This shelf carries the electronics in the chest of a 5.6 kg walking robot that often falls. Five are needed a year. Positions are x, y in mm from the middle of the chest, y to the rear.

- It lies on two 6.35 mm square bars at y = -31 and 62, with M3 threads at x = ±24.
- Side frames stand 160 mm apart. A back plate closes the rear at y = 65.2.
- Two circuit boards lie with their undersides 6 mm above the bars' tops. Their 3.2 mm holes are at (-75, -29), (-7, -29), (16, 21), (-31, 21), (-75, 49), (50, -20), (75, -20), (50, 49) and (75, 49).
- An inertial unit, 23 x 36 mm, stands on the shelf with M2.5 threads at (33, -23) and (33, 7).
- Warm air from the battery below must rise to the boards.
- The thin lead of the battery's temperature sensor comes up through the shelf at (63, 55).
- Boards are changed from above, with no nuts to hold underneath.

Everything here mounts on one plane, so a flat laser-cut sheet does the job. I use 1.52 mm 6061, 159 x 99.35 mm, which leaves 0.5 mm to each side frame and ends flush with the rear bar.

The boards must unscrew from above, so nine self-clinching M3 standoffs are pressed in from below. Their 4.2 mm seats are drilled in a jig, because the grip depends on the hole. Five seats lie too near the edge: an M3 standoff wants about 6 mm from its middle to the edge, but four have 4.5 mm at the sides, and the one at (-7, -29) has 5.2 mm at the front. The boards fix these places and the side frames leave the sheet no room to grow, so I have the standoffs pressed in with the sheet in a fixture, whose steel walls bear on its sides and front edge. Without them the sheet would bulge there and grip less. Four 3.4 mm holes take the bar screws and two of 2.7 mm the inertial unit.

Six windows with 5 mm corners let the air through. The smallest, at (62.5, 50), also passes the sensor's lead, so its edges are deburred. They open 47% of the sheet and bring it from 65 g to about 34 g. I place them round the standoffs, and leave the sheet whole under the inertial unit so that it sits on a full face. The sheet is anodised, with the standoff seats masked.

CAD program (OpenSCAD, mm):

```openscad
// Board shelf.

$fn = 96;

THIN = 1.52;
CLEAR_2_5 = 2.7;
CLEAR_3 = 3.4;
TORSO_IN = 80;                // half the width between the side frames
BAR = 6.35;
FRONT_Y = -31;
REAR_Y = 62;
BAR_DECK_X = 24;
POWER_HOLES = [[-75, -29], [-7, -29], [16, 21], [-31, 21], [-75, 49]];
CONTROLLER_HOLES = [for (x = [50, 75], y = [-20, 49]) [x, y]];
POSTS = concat(POWER_HOLES, CONTROLLER_HOLES);
SHELF_WINDOWS = [             // middle, size
    [-55, -4, 36, 38],
    [-9, -4, 46, 38],
    [62, 12, 24, 52],
    [-55, 36, 28, 32],
    [2, 42, 76, 28],
    [62.5, 50, 12, 14],
];
STANDOFF = [4.2, 6];          // self-clinching, M3; pressed in with the sheet's sides and front edge held in a fixture
IMU_AT = [33, -8];
IMU_BOLTS = [[0, -15], [0, 15]];
eps = 0.01;

module rounded_rectangle(size, r) {
    offset(r = r)
        square([size[0] - 2 * r, size[1] - 2 * r], center = true);
}

module deck_outline() {
    difference() {
        translate([0, (FRONT_Y + REAR_Y) / 2])
            rounded_rectangle([2 * TORSO_IN - 1, REAR_Y - FRONT_Y + BAR], 2);
        for (y = [FRONT_Y, REAR_Y], x = [-BAR_DECK_X, BAR_DECK_X])
            translate([x, y])
                circle(d = CLEAR_3);
    }
}

linear_extrude(height = THIN)
    difference() {
        deck_outline();
        // air rises through them to the boards; the last also passes the sensor's lead
        for (w = SHELF_WINDOWS)
            translate([w[0], w[1]])
                rounded_rectangle([w[2], w[3]], 5);
        for (p = POSTS)
            translate(p)
                circle(d = STANDOFF[0]);
        for (p = IMU_BOLTS)
            translate(IMU_AT + p)
                circle(d = CLEAR_2_5);
    }
```
